- The arm of a tiller by which a person walks a 300 kg machine about. It joins the hinge to the control head.
- Datum: the level hinge pin.
- At the hinge: two 5 mm lugs, 50 mm apart inside, which reach 92 mm from the pin along the arm.
- At the top: an upright control head, 60 mm wide and 40 mm deep. Its base is 428 mm above the pin and its middle 239 mm ahead.
- A tubular handle also joins the arm's front, 342 mm above the pin.
- Hand force: 300 N in any level direction, 476 mm above the pin.
- A 4 mm cable must run protected from hinge to head.
- The tiller swings 60 degrees.
- Indoors, handled daily; 300 needed a year.

A hollow section carries the load and hides the cable. I take flat tube, 50 x 20 mm with a 2 mm wall: the 50 mm fills the space between the lugs, so they weld flat against its sides. A fore-and-aft pull bends it the weak way. Above the lugs' ends, 300 N x 0.42 m gives about 127 N·m and, with the tube's rounded corners, 76 MPa, well inside S235.

The arm leaves the hinge at 35 degrees, then curves through 55 degrees to stand upright under the head. The bend has a 300 mm radius, fifteen times the tube's depth, so the thin wall keeps its shape, and there is only one bend to set. Some 117 mm of straight tube above it gives the handle and the head a true face to weld to. The lower end stops 25 mm short of the pin, where the cable goes in. The cable flexes over that mouth whenever the tiller swings, and a sharp cut edge would chafe it through to a short. So the inner edges of both ends have a 1 mm radius, half of the wall.

The model, in build123d:

```python
"""Tiller bar. The hinge pin lies along y, through x = -205 and z = 227; the arm runs ahead toward -x, and z is up."""

import math
from build123d import *

Y = Vector(0, 1, 0)


def sin(angle):
    return math.sin(math.radians(angle))


def cos(angle):
    return math.cos(math.radians(angle))


def tan(angle):
    return math.tan(math.radians(angle))


def polar(centre, radius, angle):
    return centre[0] + radius * cos(angle), centre[1] + radius * sin(angle)


TILLER_PIVOT = (-205, 227)
TILLER_RISE = 35
BAR_W, BAR_T, BAR_WALL, BAR_R, BAR_START, BAR_STRAIGHT, BAR_TOP = 50, 20, 2, 300, 25, 101, 662
MOUTH_R = 1  # on the inner edges of both ends, so that they don't chafe the cable
BAR_KNEE = polar(TILLER_PIVOT, BAR_START + BAR_STRAIGHT, 180 - TILLER_RISE)
BAR_X = BAR_KNEE[0] - BAR_R * (1 - sin(TILLER_RISE))


def bent_box_tube(path, radius, depth, width, wall):
    """A box tube that is bent in the xz plane; its depth lies in that plane."""
    with BuildPart() as tube:
        with BuildLine(Plane.XZ) as middle:
            FilletPolyline(*path, radius=radius)
        start = Vector(path[0][0], 0, path[0][1])
        with BuildSketch(Plane(start, x_dir=Y, z_dir=Vector(path[1][0], 0, path[1][1]) - start)):
            RectangleRounded(width, depth, 2 * wall)
            RectangleRounded(width - 2 * wall, depth - 2 * wall, wall, mode=Mode.SUBTRACT)
        sweep(path=middle.wire())
        fillet([e for face in tube.faces() for mouth in face.inner_wires() for e in mouth.edges()], MOUTH_R)  # only the two end faces have a hole
    return tube.part


corner = polar(BAR_KNEE, BAR_R * tan(45 - TILLER_RISE / 2), 180 - TILLER_RISE)

result = bent_box_tube([polar(TILLER_PIVOT, BAR_START, 180 - TILLER_RISE), corner, (BAR_X, BAR_TOP)], BAR_R, BAR_T, BAR_W, BAR_WALL)
```
